A flat platen, on which glass slides wait on edge, needs a support at its loading end, where it meets an upright PVC plate.

- Datum: x from the plate's face, y from the platen's middle, z from its underside.
- The platen is 12 mm thick and starts at x 5. It has holes for ST3.5 tapping screws at x 13, y ±21; the screws reach 9.5 mm below it.
- Slides are 75 mm long along y and 1 mm thick or more. None may drop between platen and plate.
- Two bearing flanges, 34 mm across, stand 4.8 mm out from the plate at y ±50, z 15.
- A motor's mounting plate lies below, with its top at z -15.5.
- Someone wiping the platen may lean on this end with 50 N.
- Wet with stain, water and methanol.
- One per machine: 400 a year.

Two jobs meet here: carrying the platen, and closing the 5 mm gap behind it. The bearing flanges, 66 mm apart, keep a level slide of 75 mm out of that gap, but one tipped on end would drop in.

The shelf is 20 mm deep and 12 mm thick. That takes the full 9.5 mm of screw, leaves 5.6 mm of plastic in front of the holes, and stays 3.5 mm above the motor's plate. If all 50 N bears on the shelf's front edge, 50 x 15.5 = 775 Nmm on 62 x 12²/6 = 1488 mm³ is 0.5 MPa.

A lip 4.5 mm thick rises from the shelf against the plate. It narrows the gap to 0.5 mm, half a slide's thickness, and stands 1 mm above the platen so that the lower end of a tipped slide meets it. At 62 mm wide it passes between the bearing flanges with 2 mm each side.

It is milled from PVC, which can be solvent cemented to the PVC plate over about 1500 mm².

The part in FreeCAD (millimetres):

```python
"""Platen ledge. Cemented to the gear plate; x = 0 is that face, and z = 0 the platen's underside."""

import FreeCAD as App
import Part
from FreeCAD import Vector

INNER = 217
PARTITION_X = (151, -82)
PILOT = {2.9: 2.3, 3.5: 2.8, 4.2: 3.3}  # for tapping screws
PLATE_T = 8
PLATE_X = -INNER + PLATE_T
PLATEN_T = 12
ISLAND_HALF = 21
PLATEN_SCREWS = [(x, y) for x in (-196, PARTITION_X[0]) for y in (-ISLAND_HALF, ISLAND_HALF)]

ledge = Part.makeBox(20, 62, 12, Vector(0, -31, -12))
ledge = ledge.fuse(Part.makeBox(4.5, 62, PLATEN_T + 1, Vector(0, -31, 0)))
holes = [
    Part.makeCylinder(PILOT[3.5] / 2, 12, Vector(x - PLATE_X, y, 0), Vector(0, 0, -1))
    for x, y in PLATEN_SCREWS[:2]
]
ledge = ledge.cut(holes).removeSplitter()

result = ledge
Part.show(result)
```
